A sprung plunger holds the rear of a docked drive unit. It is laid from above into an open channel in a PC-ABS base; this part then shuts the channel for good.

Datum: the plunger's axis, at the dock's end wall. x runs away from the dock, z up, in mm.

- End wall: x 0 to 1.6, with a slot about 4 wide, open upward, for the plunger's nose of 3.7 diameter. The dock's roof is at z 4.8; the slot runs on through it, forward to x -0.8
- Channel: 5.5 wide inside, 8.4 outside, from the end wall to x 16.8; its walls end at z 2.7
- Plunger collar: 5.2 diameter, x 2.7 to 3.7, moving 3.3 rearward
- A circuit board's parts begin at z 4.4, from x 2.2 on

With a tug on its cable, the drive can pull the nose down with 25 N, 4.3 in front of the wall. The collar then pushes up with 25 x 4.3 / 3.7 = 29 N. Dust lies in the dock. Quantity: 10,000 a year.

Two openings have to be shut: the channel's top and the slot in the end wall. One small moulding can do both.

A plate 8.6 mm wide and 1.2 mm thick lies on the channel's walls, 0.1 mm above the collar. It is what stops the plunger from tipping when the drive hangs on its nose. If the 29 N spreads over about 5 mm of its length, the stress is 29 x 5.5 / 4 / (5 x 1.2² / 6) = 33 MPa, which PC-ABS bears. Its top is at z 3.9, 0.5 mm under the board's parts.

At the front a tongue 3.7 mm wide drops into the slot. It ends 0.05 mm above the nose and rises to z 5.3, past the dock's roof, so that only narrow gaps are left beside and under it. In front of it, a plain tongue would leave the slot's run into the roof open: a hole 0.8 + 0.15 = 0.95 mm long and 4 mm wide, which would let dust up to the circuit board. So the tongue's top has a lip 3.7 mm wide, from z 4.8 to 5.3, that reaches forward to x -0.7 and leaves a gap of 0.1 mm. The lip drops into the slot from above with the tongue, and lies flush with the dock's roof.

The material is the base's own, so the cap can be welded on by ultrasound. A flat underside on flat walls would have nothing to start the melt, so a pointed ridge 0.4 mm high and 0.5 mm wide runs along the middle of each channel wall, at y 3.5 and -3.5. Melted, it spreads to a film of at most 0.4 x 0.5 / 2 / 1.45 = 0.07 mm, so the plate still lies over 0.4 mm under the board's parts. Screws would not fit in walls 1.45 mm thick.

CAD program (OpenSCAD, mm):

```openscad
// Plunger cap. z = 0 is the plunger's axis; the dock's end wall begins at x = BAY_X[1] = 131.8, not at 0.

$fn = 96;

BAY_X = [13.5, 131.8];
BAY_ROOF = 27.8;
BAY_WALL = 1.6;
PLUNGER_Z = 23;
PLUNGER_D = 3.7;
PLUNGER_CAP_T = 1.2;
CHANNEL_HALF = 2.7;
CHANNEL_END = 147;
CHANNEL_WALL = 1.6;
RIDGE_W = 0.5;  // of the ridges that start the weld
RIDGE_H = 0.4;

function both(half) = [-half, half];
function span(middle, size) = [middle - size / 2, middle + size / 2];

// A block between x, y and z, with upright edges of radius r.
module block(x, y, z, r) {
    translate([x[0], y[0], z[0]])
        linear_extrude(z[1] - z[0])
            offset(r) offset(delta = -r)
                square([x[1] - x[0], y[1] - y[0]]);
}

// An outline (x, z), extruded from y[0] to y[1].
module run_y(points, y) {
    translate([0, y[1], 0])
        rotate([90, 0, 0])
            linear_extrude(y[1] - y[0])
                polygon(points);
}

// An outline (y, z), extruded from x[0] to x[1].
module run_x(points, x) {
    translate([x[0], 0, 0])
        rotate([90, 0, 90])
            linear_extrude(x[1] - x[0])
                polygon(points);
}

module cap() {
    union() {
        block([BAY_X[1] + BAY_WALL + 0.1, CHANNEL_END + CHANNEL_WALL],
              both(CHANNEL_HALF + CHANNEL_WALL),
              [CHANNEL_HALF, CHANNEL_HALF + PLUNGER_CAP_T], r = 0.5);
        run_y([
            [BAY_X[1] + 0.15, PLUNGER_D / 2 + 0.05],
            [BAY_X[1] + BAY_WALL - 0.1, PLUNGER_D / 2 + 0.05],
            [BAY_X[1] + BAY_WALL - 0.1, CHANNEL_HALF],
            [BAY_X[1] + 2, CHANNEL_HALF],
            [BAY_X[1] + 2, BAY_ROOF - PLUNGER_Z + 0.5],
            // The lip that shuts the slot's run into the dock's roof
            [BAY_X[1] - 0.7, BAY_ROOF - PLUNGER_Z + 0.5],
            [BAY_X[1] - 0.7, BAY_ROOF - PLUNGER_Z],
            [BAY_X[1] + 0.15, BAY_ROOF - PLUNGER_Z]
        ], span(0, PLUNGER_D));
        // A ridge along the middle of each channel wall, drawn as moulded; it melts in the weld
        for (side = [1, -1]) {
            middle = side * (CHANNEL_HALF + CHANNEL_WALL / 2);
            edges = span(middle, RIDGE_W);
            run_x([
                [edges[0], CHANNEL_HALF],
                [middle, CHANNEL_HALF - RIDGE_H],
                [edges[1], CHANNEL_HALF],
                [edges[1], CHANNEL_HALF + 0.1],
                [edges[0], CHANNEL_HALF + 0.1]
            ], [BAY_X[1] + BAY_WALL + 0.5, CHANNEL_END]);
        }
    }
}

cap();
```
